A robot's tilting wrist body is carried on one side by a reducer and on the other by this part, which also houses a drive shaft on the tilt axis. Distances run outward from the body's flat side, which has a 56 mm bore. A fixed seal for a 110 mm shaft lies at 6 to 13 mm and a 110 × 140 × 16 mm bearing at 14 to 30 mm. Inside, the shaft's two 30 × 47 × 9 mm bearings lie at 4 to 13 and 22 to 31 mm, and its 42.8 mm bevel gear must pass through from outside. Thirteen M8 screws run through the body into the reducer, 22.5° apart on a 92 mm circle, whose three places nearest the tool stay empty. Other gears turn from 38.5 mm outward. The bearing carries about 6 kN in grease; 300 a year are required.

Both sets of bearings share one axis, so journal and bore belong on one turned piece. C45 takes a ground journal for the seal's lip, and at 6 kN the stress is slight. The bearings and screws set the sizes.

A 55.96 mm pilot, 5 mm long, centres the part in the body. The journal is 110.01 mm, with a 6 mm cone in front for the seal's lip, and a 118 mm shoulder behind the bearing. The cone starts at 104.5 mm, as a 110 mm seal wants: the lip faces the grease and so the incoming part, and a 2 mm cone from 108 mm, 3.5 mm too large, could fold it and make it leak. The cone ends where the seal begins, and leaves 1.75 mm of steel outside the screw holes at the front face.

The inner bore is 46.99 mm for the shaft's bearings. It narrows to 44 mm, which stops the inner bearing yet lets the bevel gear through, and a groove takes a retaining ring outside the outer bearing. The screw heads are sunk 8.5 mm. Their pockets leave 2 mm of steel under the end of the journal; only the 1.75 mm at the front face is thinner. The part ends at 36 mm, clear of the gears.

The model, in build123d:

```python
"""Trunnion. Y runs outward along the tilt axis, with the body's flat side at y = 32; the tool lies towards -z."""

from dataclasses import dataclass
from functools import cache
from math import atan2, copysign, cos, degrees, pi, radians, sin, tan
from build123d import *

PITCH = {3: 0.5, 4: 0.7, 5: 0.8, 6: 1, 8: 1.25, 10: 1.5, 12: 1.75, 16: 2, 20: 2.5}  # ISO 261
CLEARANCE = {3: 3.4, 4: 4.5, 5: 5.5, 6: 6.6, 8: 9, 10: 11, 12: 13.5, 16: 17.5, 20: 22}  # ISO 273
CAP_HEAD = {3: (5.5, 2.5), 4: (7, 3), 5: (8.5, 4), 6: (10, 5), 8: (13, 6), 10: (16, 8), 12: (18, 10), 16: (24, 14), 20: (30, 17)}  # ISO 4762: head, key
RINGS = {28: (29.4, 1.2, 24), 35: (37, 1.5, 31), 47: (49.5, 1.75, 42)}  # retaining rings in DIN 472 grooves, by bore: groove, thickness, inside
PLAY = 0.04  # a spigot is this much under its bore
SNUG = 0.01  # a journal is this much over its size, and a seat for a bearing or key this much under
CUT = Mode.SUBTRACT
ALONG = {"X": Vector(1, 0, 0), "Y": Vector(0, 1, 0), "Z": Vector(0, 0, 1)}
CENTRE = (0, 0)


def plane(axis, level):
    """The sketch plane square to an axis. Its coordinates are y, z for X; x, z for Y; x, y for Z."""
    return {"X": Plane.YZ.offset(level), "Y": Plane.XZ.offset(-level), "Z": Plane.XY.offset(level)}[axis]


def spot(axis, at, level):
    return plane(axis, level).from_local_coords((*at, 0))


def polar(radius, angle, at=CENTRE):
    return at[0] + radius * cos(radians(angle)), at[1] + radius * sin(radians(angle))


def circle_of(count, diameter, start=0, at=CENTRE):
    return [polar(diameter / 2, start + 360 * k / count, at) for k in range(count)]


def stand(axis, at, level, way=1, turn=0):
    """The place of a round part: its z along the axis (way -1: against it), its x at the angle turn."""
    return Location(Plane(spot(axis, at, level), spot(axis, polar(1, turn), 0), ALONG[axis] * way))


def outline(corners, inset=0):
    """A sketch through corners (u, v) or (u, v, radius), anticlockwise; inset moves all its sides inward."""
    points, runs = [Vector(*c[:2]) for c in corners], []
    for k, (corner, point) in enumerate(zip(corners, points)):
        come, go = (point - points[k - 1]).normalized(), (points[(k + 1) % len(points)] - point).normalized()
        bend = atan2(come.cross(go).Z, come.dot(go))
        inward = ALONG["Z"].cross(come + go).normalized()
        point += inward * (inset / cos(bend / 2))
        if len(corner) > 2 and corner[2]:
            radius = copysign(corner[2], bend) - inset
            leg = radius * tan(bend / 2)
            runs.append([point - come * leg, point + inward * (radius / cos(bend / 2) - radius), point + go * leg])
        else:
            runs.append([point])
    return joined(runs)


def joined(runs):
    edges = []
    for run, after in zip(runs, runs[1:] + runs[:1]):
        if len(run) == 3:
            edges.append(Edge.make_three_point_arc(*run))
        if (after[0] - run[-1]).length > 1e-6:
            edges.append(Edge.make_line(run[-1], after[0]))
    return Face(Wire(edges))


def disc(diameter, at=CENTRE):
    return Face(Wire.make_circle(diameter / 2, Plane((*at, 0))))


def prism(sketches, axis, start, end, mode=Mode.ADD):
    """Extrudes one sketch or several between two levels."""
    sketches = sketches if isinstance(sketches, list) else [sketches]
    extrude([plane(axis, start) * sketch for sketch in sketches], abs(end - start), ALONG[axis] * copysign(1, end - start), mode=mode)


def turned(profile, axis="Z", spots=(CENTRE,), mode=Mode.ADD):
    """Revolves corners (radius, level) or (radius, level, fillet) about the axis, at each spot."""
    half = Plane.XZ * outline(profile)
    add([stand(axis, at, 0, turn=90) * Solid.revolve(half, 360, Axis.Z) for at in spots], mode=mode)


def sleeve(bore, outside, start, end, edge=0):
    """The profile of a ring, or of a rod if bore is 0, with chamfers of that size."""
    a, b, (start, end) = bore / 2, outside / 2, sorted((start, end))
    rim = [(b - edge, start), (b, start + edge), (b, end - edge), (b - edge, end)] if edge else [(b, start), (b, end)]
    return rim + ([(a + edge, end), (a, end - edge), (a, start + edge), (a + edge, start)] if a and edge else [(a, end), (a, start)])


@dataclass
class Bore:
    """A round seat with a lead-in chamfer at its mouth."""
    axis: str
    at: tuple
    d: float
    mouth: float
    floor: float
    lead: float = 0.5

    def cut(self):
        r, way = self.d / 2, copysign(1, self.floor - self.mouth)
        rim = [(r + self.lead, self.mouth), (r, self.mouth + way * self.lead)] if self.lead else [(r, self.mouth)]
        turned([(0, self.mouth), *rim, (r, self.floor), (0, self.floor)], self.axis, [self.at], CUT)


@dataclass
class Holes:
    """A pattern of holes: drilled, reamed, flat (a counterbore), tapped (through) or blind (tapped, and drilled two pitches deeper)."""
    axis: str
    spots: list
    d: float
    mouth: float
    floor: float
    kind: str = "drilled"
    fine: float = 0

    @property
    def pitch(self):
        return self.fine or PITCH[self.d]

    @property
    def core(self):
        return round(self.d - self.pitch + 0.01, 1)

    @property
    def bottom(self):
        return self.floor + (copysign(2 * self.pitch, self.floor - self.mouth) if self.kind == "blind" else 0)

    @property
    def threads(self):
        return [{"male": False, "d": self.d, "pitch": self.pitch, "from": spot(self.axis, at, self.mouth), "to": spot(self.axis, at, self.floor)} for at in self.spots]

    def cut(self):
        run_out = [(self.core / 2, self.floor), (self.core / 2, self.bottom)] if self.kind == "blind" else []
        turned([(0, self.mouth), (self.d / 2, self.mouth), (self.d / 2, self.floor), *run_out, (0, self.bottom)], self.axis, self.spots, CUT)


@dataclass
class Bolts:
    """A pattern of ISO 4762 screws: their heads bear at the level seat, and the tapped piece begins at the level face."""
    name: str
    d: int
    length: int
    axis: str
    seat: float
    face: float
    spots: list

    @property
    def way(self):
        return copysign(1, self.face - self.seat)

    @property
    def copies(self):
        return copies(self.name, len(self.spots))

    def clear(self, mouth=None, floor=None):
        return Holes(self.axis, self.spots, CLEARANCE[self.d], self.seat if mouth is None else mouth, self.face if floor is None else floor)

    def sunk(self, mouth, d=None):
        return Holes(self.axis, self.spots, d or CAP_HEAD[self.d][0] + 1, mouth, self.seat, "flat")

    def faced(self):
        """Clearance holes through a cast flange, spot-faced 1 deep."""
        return self.sunk(self.seat - self.way * 1.5), self.clear()

    def tapped(self, through=None):
        if through is not None:
            return Holes(self.axis, self.spots, self.d, self.face, through, "tapped")
        return Holes(self.axis, self.spots, self.d, self.face, self.seat + self.way * (self.length + 2 * PITCH[self.d]), "blind")

    def placed(self, link):
        return [link * stand(self.axis, at, self.seat, -self.way) * make_cap_screw(self.d, self.length) for at in self.spots]


@dataclass
class Dowels:
    """Pins across the joint face at that level, half their length in each piece. The last is a diamond pin, its head that way along the axis:
    it only clocks the joint, about an ISO 2338 pin or, if it stands alone, about the joint's pilot."""
    name: str
    d: int
    length: int
    axis: str
    face: float
    spots: list
    head: int
    pilot: tuple = CENTRE

    @property
    def round_spots(self):
        return self.spots[:-1]

    @property
    def diamond_length(self):
        """The floors of its two holes shut it in, with 0.5 of room at each end."""
        return self.length + 1

    @property
    def diamond_name(self):
        return self.name.replace("dowel", "diamond pin") if self.round_spots else self.name

    @property
    def copies(self):
        return copies(self.name, len(self.round_spots)) + copies(self.diamond_name, 1)

    def holes(self, way, mouth=None):
        return Holes(self.axis, self.spots, self.d, self.face if mouth is None else mouth, self.face + way * (self.length / 2 + 1), "reamed")

    def placed(self, link):
        return [link * stand(self.axis, at, self.face - self.length / 2) * make_ring(0, self.d, self.length, self.d / 10) for at in self.round_spots]

    def diamond(self, link):
        (u0, v0), (u, v) = [self.pilot, *self.spots][-2:]
        return link * stand(self.axis, (u, v), self.face, self.head, degrees(atan2(v - v0, u - u0))) * make_diamond_pin(self.d, self.diamond_length)


@dataclass
class RingGroove:
    """The groove of a retaining ring in a bore. The ring lies against a bearing at that level, and way points out of the bore."""
    axis: str
    at: tuple
    bore: int
    floor: float
    way: int

    @property
    def d(self):
        return RINGS[self.bore][0]

    @property
    def mouth(self):
        return self.floor + self.way * (RINGS[self.bore][1] + 0.1)

    def cut(self):
        Bore(self.axis, self.at, self.d, self.mouth, self.floor, 0).cut()

    def placed(self, link):
        return link * stand(self.axis, self.at, self.floor, self.way) * make_retaining_ring(self.bore)


def machine(*features):
    for feature in features:
        feature.cut()


def copies(name, count):
    return [f"{name}-{k + 1}" for k in range(count)]


CROSS_X = -102  # where the drive turns into the cheeks
CROSS_AT, IDLE_AT = (CROSS_X, 0), (CROSS_X / 2, 0)
WAIST = (-112, 92, -55)
BODY_Y = 32


@dataclass(frozen=True)
class Cheek:
    """A side of the fork: its way along y, how far out its face lies, its radii at the pitch axis and the cross shaft, and the heights of its cover's boss and finger."""
    side: str
    way: int
    face: float
    radius: float
    finger: float
    heights: tuple

    def y(self, out):
        return self.way * (self.face + out)

    @property
    def rim(self):
        x, z, hollow = WAIST
        return [(0, 0, self.radius), (x, z, hollow), (*CROSS_AT, self.finger), (x, -z, hollow)]

    @property
    def gear_z(self):
        return self.face - 4

    @property
    def screws(self):
        spots = [*(polar(self.radius - 4.2, a) for a in range(-135, 136, 45)), *(polar(self.finger - 4.2, a, CROSS_AT) for a in (105, 180, 255))]
        return Bolts(f"{self.side} cheek screw", 4, 12, "Y", self.y(5), self.y(0), spots)

    @property
    def dowels(self):
        return Dowels(f"{self.side} cheek dowel", 4, 10, "Y", self.y(0), [(-82, -38), (-82, 38)], self.way)

    @property
    def pin_seat(self):
        return Bore("Y", IDLE_AT, 14, self.y(15), self.y(23), 0.3)

    @property
    def pin_screw(self):
        return Bolts(f"{self.side} idle screw", 5, 12, "Y", self.y(27), self.pin_seat.floor, [IDLE_AT])


CHEEKS = RIGHT, LEFT = Cheek("Right", -1, 80, 88, 33, (28, 26)), Cheek("Left", 1, 67, 79, 36, (14, 28))
PITCH_SEAL = (110, 125, 7)
BEARINGS = {"6822": (110, 140, 16), "6818": (90, 115, 13), "6812": (60, 78, 10), "6807": (35, 47, 7), "6906": (30, 47, 9), "6003": (17, 35, 10), "6902": (15, 28, 7), "6802": (15, 24, 5)}
SEAT_D = {name: outside - SNUG for name, (_, outside, _) in BEARINGS.items()}
D15, D17, D30, D35, D110 = (d + SNUG for d in (15, 17, 30, 35, 110))
MITRE_WAY = 44
SUPPORT_SEAT = Bore("Y", CENTRE, SEAT_D["6822"], LEFT.y(0), 46)
CROSS_SEATS = [Bore("Y", CROSS_AT, SEAT_D["6003"], RIGHT.y(0), -44), Bore("Y", CROSS_AT, SEAT_D["6906"], LEFT.y(0), 36)]
OUTPUT_SEAT = Bore("Y", CENTRE, PITCH_SEAL[0], -BODY_Y, 4 - BODY_Y)
TRUNNION_SEAT = Bore("Y", CENTRE, 56, BODY_Y, -23)
TRUNNION_SCREWS = Bolts("Trunnion screw", 8, 100, "Y", 57.5, OUTPUT_SEAT.floor, circle_of(16, 92, -45)[:13])  # they hold 2150 Nm by friction
TRUNNION_GROOVE = RingGroove("Y", CENTRE, 47, LEFT.gear_z, 1)
TRUNNION_HOLES = [TRUNNION_SCREWS.sunk(LEFT.y(-1)), TRUNNION_SCREWS.clear(floor=BODY_Y)]


def stepped(steps, bore=0, edge=0.5):
    """The profile of a shaft: its start, then (diameter, up to) for each step, with chamfered ends."""
    levels = [steps[0], *(level for _, level in steps[1:])]
    side = [(d / 2, z) for (d, end), start in zip(steps[1:], levels) for z in (start, end)]
    (r0, z0), (r1, z1) = side[0], side[-1]
    return [(bore / 2, z0), (r0 - edge, z0), (r0, z0 + edge), *side[1:-1], (r1, z1 - edge), (r1 - edge, z1), (bore / 2, z1)]


TRUNNION_PILOT, TRUNNION_BORE, TRUNNION_SHOULDER = (TRUNNION_SEAT.d - PLAY) / 2, SEAT_D["6906"] / 2, SUPPORT_SEAT.floor + BEARINGS["6822"][2]
# The cone in front of the journal, from 104.5 across, opens the seal's lip
TRUNNION = [(MITRE_WAY / 2, 27), (TRUNNION_PILOT - 0.5, 27), (TRUNNION_PILOT, 27.5), (TRUNNION_PILOT, BODY_Y), (104.5 / 2, BODY_Y), (D110 / 2, BODY_Y + 6), (D110 / 2, TRUNNION_SHOULDER),
            (59, TRUNNION_SHOULDER), (59, LEFT.y(-1)), (32, LEFT.y(-1)), (32, LEFT.y(1)), (TRUNNION_BORE + 0.5, LEFT.y(1)), (TRUNNION_BORE, LEFT.y(0.5)),
            *((r, CROSS_SEATS[1].floor) for r in (TRUNNION_BORE, MITRE_WAY / 2))]


def ring_with_holes(profile, *holes, axis="Z"):
    with BuildPart() as ring:
        turned(profile, axis)
        machine(*holes)
    return ring.part


@cache
def make_ring(bore, outside, length, edge=0):
    return ring_with_holes(sleeve(bore, outside, 0, length, edge))


def hexagon(across):
    return outline(circle_of(6, across / cos(pi / 6)))


@cache
def make_cap_screw(d, length):
    head, key = CAP_HEAD[d]
    with BuildPart() as screw:
        turned(stepped([-length, (d, 0), (head, d)], edge=min(0.1 * d, 0.6)))
        prism(hexagon(key), "Z", 0.45 * d, d, CUT)
    return screw.part


@cache
def make_diamond_pin(d, length):
    """A round p6 shank below z = 0, and a head that bears on two lands, so that its hole may lie 0.1 off along x"""
    land, flank = d / 10, 0.35 * d
    head = outline([(flank, 0), (land, d / 2), (-land, d / 2), (-flank, 0), (-land, -d / 2), (land, -d / 2)])
    with BuildPart() as pin:
        turned(stepped([-length / 2, (d + 2 * SNUG, 0), (d - PLAY, length / 2)], edge=d / 10))
        prism(disc(2 * d) - head, "Z", 0, length / 2, CUT)
    return pin.part


@cache
def make_retaining_ring(bore):
    """A spiral ring without lugs, drawn as one turn"""
    outside, thickness, inside = RINGS[bore]
    with BuildPart() as ring:
        turned(sleeve(inside, outside, 0, thickness))
        prism(outline([CENTRE, polar(outside, -12), polar(outside, 12)]), "Z", 0, thickness, CUT)
    return ring.part


result = ring_with_holes(TRUNNION, TRUNNION_GROOVE, *TRUNNION_HOLES, axis='Y')
```
